A double-acting air cylinder presses a robot's taping roller on the work. This is its piston.

- The bore is 25 mm. Between the gland's nose and the cylinder's floor there are 59 mm, the stroke is 35.5 mm, and the piston may touch neither end.
- The 10 mm piston rod ends in a shoulder and a 9 mm long M6 male end, whose first 1.5 mm are a relief. It meets the piston's front face on the axis and is tightened with 5 N m by spanner.
- Air at up to 7 bar acts on either side.
- Bought seals: two lip seals 25 x 19 x 2.8 mm, one facing each way, and one split guide band 25 x 22 x 4 mm.
- The force is controlled finely, so friction must be low and metal must not touch the bore.
- 100 a year.

The stroke leaves 59 - 35.5 = 23.5 mm for the piston. I make it 19.5 mm long, which keeps 2 mm free at each end.

It is turned from 6061, grooved and tapped in one chucking, so grooves and thread run true to each other. The body is 24.6 mm across. That leaves 0.2 mm all round, and only the guide band and the seal lips touch the bore. The band sits in the middle with a lip seal on each side, in grooves 3.25 mm wide for the 2.8 mm seals. Every land is 1.5 mm wide, which keeps the body to 16.5 mm.

At 7 bar the piston sees 344 N. Tightening loads the thread more: 5 N m gives about 4 kN. Over 7.5 mm of M6 thread, with about 70 mm² in shear, that is about 60 MPa, which 6061 bears. The thread is blind, so no air leaks along it. A boss of 11 mm at the rear, 3 mm high, has flats 8 mm apart for the spanner.

The model, in OpenSCAD:

```openscad
// Piston. Runs on its guide band, between two lip seals.

$fn = 96;

THREAD_D = 6;
PITCH = 1;
CORE = 5;
POINT = tan(20) / 2;  // height of a 140 degree drill point over its diameter
BORE = 25;
PISTON_BODY = 16.5;
PISTON_BOSS = 3;
PISTON_BOSS_D = 11;
PISTON_THREAD = 9;
PISTON_FLATS = 8;
LIP_GROOVE_W = 3.25;
LIP_ROOT_D = 19;
LIP_GROOVES = [1.5, 11.75];
BAND_ROOT_D = 22;
BAND_W = 4;
BAND_GROOVE = 6.25;
PISTON_L = PISTON_BODY + PISTON_BOSS;
CHAMFER = 0.5;
eps = 0.01;

r = BORE / 2 - 0.2;

function groove(r, root_d, z, width) =
    [[r, z], [root_d / 2, z], [root_d / 2, z + width], [r, z + width]];

module drilled(d, depth) {
    rotate_extrude()
        polygon([[0, -eps], [d / 2, -eps], [d / 2, depth], [0, depth + d * POINT]]);
}

// A blind thread over a core hole that runs three pitches deeper.
module tapped(d, depth) {
    translate([0, 0, -eps])
        cylinder(d = d, h = depth + eps);
    drilled(CORE, depth + 3 * PITCH);
}

module body() {
    rotate_extrude()
        polygon(concat(
            [[0, 0], [r - CHAMFER, 0], [r, CHAMFER]],
            groove(r, LIP_ROOT_D, LIP_GROOVES[0], LIP_GROOVE_W),
            groove(r, BAND_ROOT_D, BAND_GROOVE, BAND_W),
            groove(r, LIP_ROOT_D, LIP_GROOVES[1], LIP_GROOVE_W),
            [[r, PISTON_BODY - CHAMFER], [r - CHAMFER, PISTON_BODY], [0, PISTON_BODY]]
        ));
}

// Round boss with two spanner flats, rooted in the body.
module boss() {
    translate([0, 0, PISTON_BODY - 1])
        linear_extrude(PISTON_L - PISTON_BODY + 1)
            intersection() {
                circle(d = PISTON_BOSS_D);
                square([PISTON_FLATS, 2 * PISTON_FLATS], center = true);
            }
}

difference() {
    union() {
        body();
        boss();
    }
    tapped(THREAD_D, PISTON_THREAD + 1.5);
}
```
